- Anchors one foot of a push handle to the frame at the end of a mobile workbench, behind a thin end panel.
- Datum: midway between the foot's two M6 screws, on the panel's inner face. The screws are 35 mm apart, one above the other, and reach 9.4 mm past that face.
- To one side, 42 mm away, is the face of a frame upright. Above, 32 mm up, is the underside of a cross rail. Both are steel tube and can take load.
- The opposite foot needs a mirrored position, and the other end of the bench the same again. One piece should serve all four.
- Load: a 400 N tug on the handle, half at each foot.
- Room: 40 mm behind the panel.
- The bench is painted, and the screws must still go in by hand afterwards.
- 6,000 a year.

The end panel is too thin to hold a thread, so this block carries the screws and passes the pull to the frame. It is sawn from 60 x 10 mm mild steel flat bar, 64 mm long, so the bar's width needs no machining.

The 10 mm thickness gives the M6 screws their full 9.4 mm of thread. Strength doesn't decide it: 200 N x 42 mm at the upright bends the 64 x 10 mm section to only 8 MPa.

The block is set 12 mm off the screws' line, so one edge touches the upright while its top touches the cross rail. It is welded along both. The two threads lie symmetrically over its height and go right through, so turning the piece round suits either foot and either end. The threads are masked before powder coating.

CAD program (CadQuery, mm):

```python
"""Handle lug. Behind the end panel, it takes the handle's screws into the frame.

The origin is midway between the screws and in the middle of the lug's thickness, 5 mm behind the panel's inner face.
"""

import cadquery as cq

CASTER_H = 98
PAD_T = 10
FACE = 40
DEEP = 60
CROSS_H = 20
OPENING = 800
DEPTH = 580
HEIGHT = OPENING + 2 * FACE
SPAN = DEPTH - 2 * DEEP
BASE = CASTER_H + PAD_T
HEAD = BASE + HEIGHT - FACE
TOP = BASE + HEIGHT
HANDLE_Z = HEAD - 12
HANDLE_W = 376
HANDLE_HOLES = (-17.5, 17.5)
LUG_T = 10
LUG_W = 60
LUG_H = 2 * (TOP - CROSS_H - HANDLE_Z)
LUG_Y = (LUG_W - SPAN + HANDLE_W) / 2

lug = (
    cq.Workplane("XY", origin=(0, LUG_Y, 0))
    .box(LUG_T, LUG_W, LUG_H)
    .copyWorkplane(cq.Workplane("YZ", origin=(LUG_T / 2, 0, 0)))
    .pushPoints([(0, z) for z in HANDLE_HOLES])
    .hole(6)                       # M6
)

result = lug
```
